This plate is the rear seat of an air hammer's disc valve: when a loose disc, 15.6 mm across, lies on the opposite seat 0.8 mm away, live air at 6.3 bar must cross this one and go to a return passage that drives the piston back. Seen from the disc and measured from the plate's centre, the passage starts at radius 14.5 mm and 180°, where a 5.5 mm hole meets the plate, and dowels of 3 and 4 mm stand at that radius at 12° and −90°. Live air surrounds the plate in a 42 mm bore, a flat cap closes its back, and 5.1 to 6.3 kN clamps the stack. The return has to be slow enough for a 65 g piston to turn about 3 mm before its rear stop; 3,000 plates are needed each year.

Air has to cross the seat, go outward and turn forward again, all inside one plate. I put a 6 mm port in the middle and cut a channel 5 mm wide and 1.5 mm deep in the back, from the port to the return passage. The cap makes the channel's fourth wall.

A 2.5 mm hole leads forward from the channel. Its 4.9 mm² is the narrowest place on the way, against 7.5 mm² in the channel and 15 mm² round the port, so this one drill does most to set the return speed. The size needs proving on the first hammer.

On the disc's side, a seat 1 mm wide stands in a moat 1.5 mm deep, fed by four 8 mm slots. Moat and channel overlap, so the plate is 4.5 mm thick to keep 1.5 mm between them. It is 16MnCr5, case hardened against the disc's blows, with ground faces that seal without gaskets.

CAD program (OpenSCAD, mm):

```openscad
// Rear lid.

$fn = 96;

HOLE_CIRCLE_R = 14.5;
RETURN_AT = [-HOLE_CIRCLE_R, 0];
DOWELS = [[3, -12], [4, 90]];  // diameter and angle: unlike, so that no plate of the valve goes on upside down
DOWEL_PLAY = 0.1;
STACK_D = 38;
REAR_LID_T = 4.5;
REAR_PORT_D = 6;
REAR_SEAT_D = 8;
MOAT_D = 20;
MOAT_DEPTH = 1.5;
CROSSOVER_W = 5;
CROSSOVER_DEPTH = 1.5;
FEEDS = 4;
FEED_W = 8;
FEED_ANGLE = 45;
FEED_END_R = 11.3;
METER_D = 2.5;
eps = 0.01;

// Diameter and place of each dowel; side is -1 for a plate that lies upside down.
function dowel_places(side = 1) = [
    for (dowel = DOWELS)
        [dowel[0], HOLE_CIRCLE_R * [cos(side * dowel[1]), sin(side * dowel[1])]]
];

// Slot along x, centred; length is over the round ends.
module slot(length, width) {
    hull()
        for (x = [-1, 1] * (length - width) / 2)
            translate([x, 0])
                circle(d = width);
}

// What the plates of the valve have in common.
module plate(thickness, side = 1) {
    difference() {
        cylinder(d = STACK_D, h = thickness);
        for (place = dowel_places(side))
            translate([place[1][0], place[1][1], -eps])
                cylinder(d = place[0] + DOWEL_PLAY, h = thickness + 2 * eps);
    }
}

module feeds() {
    for (i = [0 : FEEDS - 1])
        rotate(FEED_ANGLE + i * 360 / FEEDS)
            translate([STACK_D / 2, 0])
                slot(2 * (STACK_D / 2 - FEED_END_R) + FEED_W, FEED_W);
}

module moat(seat_d) {
    difference() {
        circle(d = MOAT_D);
        circle(d = seat_d);
    }
}

// A plate with a seat on top, a moat round the seat, and slots that feed the moat from the gallery.
module lid(thickness, port_d, seat_d, return_d, side = 1) {
    difference() {
        plate(thickness, side);
        translate([0, 0, -eps])
            cylinder(d = port_d, h = thickness + 2 * eps);
        translate([RETURN_AT[0], RETURN_AT[1], -eps])
            cylinder(d = return_d, h = thickness + 2 * eps);
        translate([0, 0, thickness - MOAT_DEPTH])
            linear_extrude(MOAT_DEPTH + eps) {
                feeds();
                moat(seat_d);
            }
    }
}

// crossover from the seat to the return passage
module crossover() {
    translate([RETURN_AT[0] / 2, 0, -eps])
        linear_extrude(CROSSOVER_DEPTH + eps)
            slot(HOLE_CIRCLE_R + CROSSOVER_W, CROSSOVER_W);
}

difference() {
    lid(REAR_LID_T, REAR_PORT_D, REAR_SEAT_D, METER_D, side = -1);
    crossover();
}
```
